- Carries a palletizing robot's tool drive and keeps it level.
- Datum: wrist pivot axis (y), arm's middle; x forward, z up.
- Pivot: taper roller bearings, 80 mm outside, backs at y = ±90; 72 mm seals inside them. The arm's tip fills y = ±74.
- Tool drive: axis at x 260, bolted up against z = −134 with twelve M8 on 206 mm; its cover is 174 mm across.
- Levelling rod pin: x 312, z 320, on a face at y = −122 looking outward; shank 46 mm, 16 deep, M12.
- Conduit post: M16 at (360, −109, 384). Conduit clip: one M6 behind the rod's lever.
- Cable clamp at (104, 48, −102), two M6 46 mm apart; socket bracket, M6 at (111, −33) and (131, −33).
- Load: 250 kg on the drive's axis; rod force 7.5 kN at rest, double when braking.
- 200 a year.

Three axes in different places, plus cable fixings, call for a casting. Ductile iron is sand-cast on its side and milled from both sides and from below.

Two 30 mm plates straddle the arm's tip, 88 mm from the middle, and carry the bearings in 108 mm ears. A bridge joins them ahead of the pivot and holds the cable clamp and bracket. In front, a bowl takes the drive from below, with its motor standing upright in the open.

Only the right plate rises to the levelling rod. It is recessed to 24 mm there. At its foot, beside the groove for the hose, about 168 mm of full breadth is left, and 7.5 kN × 0.30 m over 24 × 168² / 6 gives 20 MPa. The rod also pulls 50 mm outside this plate's middle. Lying level, it twists the plate, with about 13 MPa of shear; standing steep, it bends it sideways instead, and 7.5 kN × 0.05 m over 168 × 24² / 6 adds up to 23 MPa. Together that is at most 43 MPa, or 86 when braking, about a third of the 250 MPa at which ductile iron 400-15 yields. The breadth also keeps the tool from nodding.

A 16 mm groove inside this lever lets hose and cable pass between it and the arm.

CAD program (CadQuery, mm):

```python
"""Wrist housing."""

import math
import cadquery as cq

STOCK = 4  # left on a casting where it is machined
LEAD = 0.8  # lead-in chamfer of bores and shaft ends
PITCH = {6: 1, 8: 1.25, 16: 2}  # ISO 261, coarse
CLEARANCE = {6: 6.6}  # ISO 273, medium


def up(x=0, y=0, z=0):
    return cq.Location(cq.Vector(x, y, z))


def turn(axis, angle):
    return cq.Location(cq.Vector(0, 0, 0), cq.Vector(*axis), angle)


def down(x=0, y=0, z=0):
    return up(x, y, z) * turn((1, 0, 0), 180)


def left(x=0, y=0, z=0):
    return up(x, y, z) * turn((1, 0, 0), -90)


def right(x=0, y=0, z=0):
    return up(x, y, z) * turn((1, 0, 0), 90)


def sides(x, half, z):
    """The same place on the left and on the right, both looking outward."""
    return [left(x, half, z), right(x, -half, z)]


def ring(at, circle, count):
    return [at * turn((0, 0, 1), 360 * k / count) * up(circle / 2) for k in range(count)]


PLUG = 10  # thread of the blanking plug DIN 906
MARK = (6, 3)  # a zero mark, wide and deep; the marks bring an axis within one turn of its motor
FLANGE_X = 260
FRONT_X, FRONT_Z, FRONT_Y = 312, 320, -150  # front levelling rod, from the elbow and from the wrist pivot
REDUCER_TOP, REDUCER_CIRCLE, REDUCER_COUNT = 56, 206, 12
BEARING_OUTER = 80  # 30208, ISO 355
PIVOT_EYE, PIVOT_SHANK, PIVOT_SOCKET = 112, 46, 16
EYE_MIDDLE = 28
TOOLING = 6.8  # holes that hold a casting on the mill's plate
CLAMP_BLOCK = (30, 62)
CLAMP_PITCH = 46
WRIST_SEAL = 72
WRIST_PLATE_Y, WRIST_EAR, WRIST_EAR_Y, WRIST_SHOULDER = (88, 118), 108, (78, 130), 90
WRIST_RIGHT = [(-30, -38, 0), (112, -136, 30), (322, -136, 0), (362, 315, 0), (264, 342, 0), (122, 22, 28), (15, 46, 0)]
WRIST_LEFT = [(-30, -38, 0), (112, -136, 30), (280, -136, 0), (280, -106, 0), (165, -100, 40), (34, 36, 0)]
WRIST_PANEL = [(150, -100, 16), (296, -100, 16), (324, 195, 30), (272, 254, 16), (150, -10, 40)]
WRIST_BRIDGE = (130, -121, 80, 30)  # x, z, long, high
WRIST_OUTPUT_Z = -200
WRIST_COVER_RIM = 10
WRIST_BORE = 174
WRIST_SEAT_Z = WRIST_OUTPUT_Z + REDUCER_TOP + WRIST_COVER_RIM
WRIST_BOWL = [(WRIST_BORE / 2 - STOCK, WRIST_SEAT_Z - STOCK, 0), (116, WRIST_SEAT_Z - STOCK, 0), (118, -131, 8),
              (132, -122, 8), (132, -104, 6), (WRIST_BORE / 2 - STOCK, -104, 0)]
FRONT_PIN_Y = FRONT_Y + EYE_MIDDLE
FRONT_PIN_LOW = right(FRONT_X, FRONT_PIN_Y, FRONT_Z)
POST_Z = FRONT_Z + 64
POST_AT = up(360, -109, POST_Z)  # post and conduit pass between the upper arm and the front rod
POST_LUG = [(330, 200, 0), (350, 200, 0), (376, 300, 60), (376, POST_Z, 0), (330, POST_Z, 0)]
LEVER_BACK = math.degrees(math.atan2(WRIST_RIGHT[4][1] - WRIST_RIGHT[5][1], WRIST_RIGHT[4][0] - WRIST_RIGHT[5][0]))
LOW_HOLDER = (up(WRIST_RIGHT[5][0], -sum(WRIST_PLATE_Y) / 2, WRIST_RIGHT[5][1])
              * turn((0, 1, 0), -LEVER_BACK) * up(205))
HOSE_GROOVE, GROOVE_DEPTH = [(140, 10, 8), (168, 10, 8), (168, 170, 0), (110, 170, 0), (110, 58, 0), (140, 46, 8)], 16
WRIST_CLAMP, WRIST_GRIP = up(104, 48, -102), 34
USER_BRACKET_AT = up(145, -85, -102) * turn((0, 0, 1), 90)
USER_PAD = (up(30, 18, -WRIST_GRIP / 2), 74, 54, WRIST_GRIP)
GUARD_Z = WRIST_BRIDGE[1] - WRIST_BRIDGE[3] / 2
GUARD_SCREWS = [WRIST_CLAMP * down(0, y, -WRIST_GRIP) for y in (-CLAMP_PITCH / 2, CLAMP_PITCH / 2)]
GUARD_SCREWS += [USER_BRACKET_AT * down(52, 24 + y, -WRIST_GRIP) for y in (-10, 10)]
EAR_PLUGS = [turn((0, 1, 0), -10) * up(0, side * (WRIST_EAR_Y[1] - 14), WRIST_EAR / 2) for side in (1, -1)]
POINTER, POINTER_AT = (50, 10, 76), (FLANGE_X, -128, -146)  # the tab that carries the flange's zero mark


def outline(corners, y=0):
    """A closed side view at y through corners (x, z, radius)."""
    sketch = cq.Workplane("XZ", origin=(0, y, 0))
    for k, (px, pz, radius) in enumerate(corners):
        corner = cq.Vector(px, pz)
        back = (cq.Vector(*corners[k - 1][:2]) - corner).normalized()
        on = (cq.Vector(*corners[(k + 1) % len(corners)][:2]) - corner).normalized()
        half = back.getAngle(on) / 2
        start = corner + back * (radius / math.tan(half))
        sketch = sketch.lineTo(start.x, start.y) if k else sketch.moveTo(start.x, start.y)
        if radius:
            crown = corner + (back + on).normalized() * (radius / math.sin(half) - radius)
            end = corner + on * (radius / math.tan(half))
            sketch = sketch.threePointArc((crown.x, crown.y), (end.x, end.y))
    return sketch.close()


def slab(corners, y0, y1, edge=0):
    """A side view (x, z, radius) drawn out from y0 to y1, with its rims rounded."""
    part = outline(corners, max(y0, y1)).extrude(abs(y1 - y0))
    return part.faces("|Y").edges().fillet(edge) if edge else part


def barrel(x, z, d, y0, y1, edge=0):
    """A boss across the robot from y0 to y1."""
    part = cq.Workplane("XZ", origin=(x, max(y0, y1), z)).circle(d / 2).extrude(abs(y1 - y0))
    return part.edges("%CIRCLE").fillet(edge) if edge else part


def block(at, length, width, height, edge):
    part = cq.Workplane("XY").box(length, width, height).edges().fillet(edge)
    return cq.Workplane(obj=part.val().moved(at))


def turned(outside):
    """A round piece from its outside, each (diameter, z) from the bottom up."""
    points = [(0, outside[0][1]), *((d / 2, z) for d, z in outside), (0, outside[-1][1])]
    return cq.Workplane("XZ").polyline(points).close().revolve(360, (0, 0, 0), (0, 1, 0)).val()


def seat(at, d, depth=0, lead=0):
    mouth = [(d, -lead), (d + 2 * lead, 0)] if lead else []
    return [turned([(d, -depth), *mouth, (d + 2 * lead, STOCK + 0.5)]).moved(at)]


def hole(places, d, depth):
    tool = turned([(d, -depth), (d, 0.5)])
    return [tool.moved(at) for at in places]


def tapped(places, thread, length):
    """A blind thread, with its core drilled three pitches deeper."""
    core = round(thread - PITCH[thread], 1)
    tool = turned([(core, -length - 3 * PITCH[thread]), (core, -length), (thread, -length), (thread, 0.5)])
    return [tool.moved(at) for at in places]


# casting
inner, outer = WRIST_PLATE_Y
wrist = (
    slab(WRIST_RIGHT, -inner, -outer, 9)
    .cut(slab(WRIST_PANEL, 6 - outer, -2 * outer, 5))
    .union(slab(WRIST_LEFT, inner, outer, 9))
    .union(block(up(WRIST_BRIDGE[0], 0, WRIST_BRIDGE[1]), WRIST_BRIDGE[2], inner + outer, WRIST_BRIDGE[3], 5))
    .union(block(WRIST_CLAMP * up(z=-WRIST_GRIP / 2), CLAMP_BLOCK[0] + 6, CLAMP_BLOCK[1] + 8, WRIST_GRIP, 2))
    .union(block(USER_BRACKET_AT * USER_PAD[0], *USER_PAD[1:], 2))
    .cut(slab(HOSE_GROOVE, 1 - inner, -inner - GROOVE_DEPTH))
    .union(slab(POST_LUG, -inner - 2, -outer - 3, 3))
    .union(outline(WRIST_BOWL).revolve(360, (0, 0, 0), (0, 1, 0)).translate((FLANGE_X, 0, 0)))
    .union(block(up(*POINTER_AT), *POINTER, 2))
)
zero_mark = cq.Workplane("XY").box(MARK[0], 2 * MARK[1], 50)
wrist = wrist.cut(zero_mark.translate((FLANGE_X, POINTER_AT[1] - POINTER[1] / 2, POINTER_AT[2] - POINTER[2] / 2)))
for side in (-1, 1):
    wrist = wrist.union(barrel(0, 0, WRIST_EAR, side * WRIST_EAR_Y[0], side * (WRIST_EAR_Y[1] + STOCK), 7))
wrist = (
    wrist
    .union(barrel(FRONT_X, FRONT_Z, PIVOT_EYE, -inner, FRONT_PIN_Y - STOCK, 6))
    .cut(barrel(0, 0, WRIST_SEAL - 2 * STOCK, -2 * outer, 2 * outer))
)

# reducer face and cover bore
reducer_at = down(FLANGE_X, 0, WRIST_SEAT_Z)
cuts = seat(reducer_at, 244) + seat(reducer_at, WRIST_BORE, 32, LEAD)

# ear face, seal bore and wrist bearing
for at in sides(0, WRIST_EAR_Y[1], 0):
    cuts += seat(at, WRIST_EAR + 6)
    cuts += seat(at, WRIST_SEAL, WRIST_EAR_Y[1] - WRIST_EAR_Y[0] + 1)
    cuts += seat(at, BEARING_OUTER, WRIST_EAR_Y[1] - WRIST_SHOULDER, LEAD)

# pin boss, pin bore and pin screw
cuts += seat(FRONT_PIN_LOW, PIVOT_EYE + 6)
cuts += seat(FRONT_PIN_LOW, PIVOT_SHANK, PIVOT_SOCKET, LEAD)
cuts += hole([FRONT_PIN_LOW * up(z=-PIVOT_SOCKET)], 12, -FRONT_PIN_Y - inner - PIVOT_SOCKET + 1)

# tooling
cuts += hole([right(x, -outer, z) for x, z in ((184, -75), (275, -75), (184, -25), (280, 60), (265, 185), (295, 185))],
             TOOLING, 30 + 1)
cuts += hole([down(146, y, GUARD_Z) for y in (-80, 80)], TOOLING, WRIST_GRIP + 1)

# guard screws, grease plugs, reducer screws, post and conduit holder
cuts += hole(GUARD_SCREWS, CLEARANCE[6], WRIST_GRIP + 1)
cuts += hole(EAR_PLUGS, PLUG, (WRIST_EAR - BEARING_OUTER) / 2 + 1)
cuts += tapped(ring(reducer_at, REDUCER_CIRCLE, REDUCER_COUNT), 8, 18)
cuts += hole([POST_AT], 16.5, 6)
cuts += tapped([POST_AT * up(z=-6)], 16, 20)
cuts += tapped([LOW_HOLDER], 6, 14)

result = wrist.cut(cq.Workplane("XY").newObject(cuts))
```
